Two hip motors hang side by side from a small walking robot's frame, held at their rear faces. Their front faces need a tie, so that the motors keep their spacing and don't twist under load.

Datum: the midpoint between the motors, in the plane of their front faces; x across, y up.
- Each front face offers four M2 threads, 6.2 mm deep: x = ±30.5 and ±44.5, y = ±5.
- The output axes are normal to the faces, at x = ±37.5, y = -21. Parts turning on them reach 11 mm from the axis; from 4 mm in front of the faces on, a cover that turns with them reaches 20.3 mm.
- Each motor can put a couple of 1.8 N m into the tie, about its axis.
- Indoor use, dry.
- 5,000 a year.

The tie only has to hold eight threads in one plane, so a flat plate does it. I choose 1.5 mm aluminium 5052-H32. Blank and holes are cut in one stroke of a compound die, so the hole pattern can't drift from piece to piece.

If the plate takes a motor's whole couple, each of its four screws sits 8.6 mm from the middle of its group and carries 1.8 / (4 × 0.0086) = 52 N. On a 2 mm screw in 1.5 mm sheet that is 17 MPa of bearing pressure, far below yield.

The plate is 98 × 18 mm. Its lower edge at y = -9 stays 1 mm above the inner turning parts, which reach y = -10. The cover reaches y = -0.7 and sweeps in front of the plate: sheet and 1.6 mm pan heads stand 3.1 mm off the motors' faces, which leaves 0.9 mm, so the screws mustn't have taller heads. The 2.2 mm holes keep 2.9 mm of metal to the long edges. Corners are rounded to 3 mm. The pattern is symmetrical, so the plate can't be fitted the wrong way round.

The model, in CadQuery:

```python
"""Pelvis plate."""

import cadquery as cq

LEG_X = 37.5
HIP_Z = 124
FACE_NEAR, FACE_FAR = [(16, 7), (16, -7)], [(26, 7), (26, -7)]  # M2 holes in both faces
SHEET = 1.5
WEB = 30
SCREW_HOLE = 2.2
CROSS = 2 * WEB  # from the hip's lower axis, at HIP_Z, up to the motors' output axes
HIP_ROLL_Z = HIP_Z + CROSS
HIP_SCREWS = [(s * LEG_X + y, HIP_ROLL_Z + x) for s in (1, -1) for x, y in FACE_NEAR + FACE_FAR]
PELVIS, PELVIS_Z = (98, 18), HIP_ROLL_Z + 21
PELVIS_HOLES = [(x, z - PELVIS_Z) for x, z in HIP_SCREWS]
size = PELVIS
r = 3
thick = SHEET
holes = PELVIS_HOLES
d = SCREW_HOLE

result = (
    cq.Workplane("XY")
    .box(*size, thick, centered=(True, True, False))
    .edges("|Z")
    .fillet(r)
    .faces(">Z")
    .workplane(origin=(0, 0, 0))
    .pushPoints(holes)
    .hole(d)
)
```
